- Fixes the end of an elastic tube, 0.6 mm outside and 0.4 mm inside, to a moving arm, yet lets the tube turn about its own axis.
- A 0.25 mm cord enters the tube from its rear end, so that end stays open.
- Arm: 2.2 mm thick, with a 1.35 mm hole and a loose washer on each face, 2.2 mm across and 0.1 mm thick. End float wanted: 0.07 mm.
- In front, a separate collar retains it: 1.9 mm across, 0.4 mm thick, bore 1.05 mm with a small chamfer.
- A second tube with the same fitting runs 2.6 mm away.
- A fixed plate comes to 3.6 mm ahead of the arm's rear face at full stroke.
- Load along the tube: 9 N each way, 30 N at a servo's stall.
- Thirty a year.

This is a hollow shoulder rivet, turned from nickel silver capillary tube, which comes with a through bore and is ductile enough to rivet. The bore is 0.65 mm, a thin film of glue round the 0.6 mm tube.

The head, 1.9 mm across and 1.4 mm long, takes the tube's pull and clears the next one by 0.7 mm. The journal is 1.30 mm in diameter and 2.47 mm long: arm, two washers and 0.07 mm of float. One blade cuts both of its end faces, so their distance doesn't depend on a second set-up.

In front the diameter drops to 1.03 mm for the collar, and the tail is rolled over it to a 1.6 mm rim, 0.2 mm high. The rim's rounded mouth also leads the tube in. That tail is the weakest section: 30 N on 0.50 mm² is 60 MPa. The front end stands 2.9 mm from the arm's rear face, clear of the plate.

CAD program (CadQuery, mm):

```python
"""Leg ferrule. As set: the tail is rolled over the collar, and its rounded mouth leads the leg in."""

import cadquery as cq

ARM_TIP_THICK = 2.2
FERRULE_HOLE, FERRULE_BORE, FERRULE_HEAD_LONG = 1.35, 0.65, 1.4
JOURNAL_PLAY, TAIL_PLAY = 0.05, 0.02
END_FLOAT = 0.07
WASHER_THICK = 0.1
COLLAR_D, COLLAR_BORE, COLLAR_LONG, COLLAR_SINK = 1.9, 1.05, 0.4, 0.05
RIM_D, RIM_HIGH = 1.6, 0.2          # the ferrule's tail, rolled over the collar (as DIN 7340)
JOURNAL_D, RIVET_D = FERRULE_HOLE - JOURNAL_PLAY, COLLAR_BORE - TAIL_PLAY
ARM_ON_FERRULE = FERRULE_HEAD_LONG + END_FLOAT + WASHER_THICK       # from a leg's root, with the collar bearing
FERRULE_SHOULDER = ARM_ON_FERRULE + ARM_TIP_THICK + WASHER_THICK


def ferrule_blank(tail):
    """The ferrule as it is turned, with a straight tail of this length. Its origin is the rear of its head, where the leg ends."""
    return (
        cq.Workplane("XY")
        .circle(COLLAR_D / 2).extrude(FERRULE_HEAD_LONG)
        .faces(">Z").workplane()
        .circle(JOURNAL_D / 2).extrude(FERRULE_SHOULDER - FERRULE_HEAD_LONG)
        .faces(">Z").workplane()
        .circle(RIVET_D / 2).extrude(tail)
        .faces(">Z").workplane()
        .hole(FERRULE_BORE)
    )


rim = (
    cq.Sketch()
    .polygon([
        (FERRULE_BORE / 2, -COLLAR_SINK),
        (RIVET_D / 2, -COLLAR_SINK),
        (RIVET_D / 2 + COLLAR_SINK, 0),
        (RIM_D / 2, 0),
        (RIM_D / 2, RIM_HIGH),
        (FERRULE_BORE / 2, RIM_HIGH),
        (FERRULE_BORE / 2, -COLLAR_SINK),
    ])
    .vertices(">Y")
    .fillet(0.9 * RIM_HIGH)
)

rolled_rim = (
    cq.Workplane("XZ", origin=(0, 0, FERRULE_SHOULDER + COLLAR_LONG))
    .placeSketch(rim)
    .revolve(360, (0, 0, 0), (0, 1, 0))
)

result = ferrule_blank(COLLAR_LONG).union(rolled_rim)
```
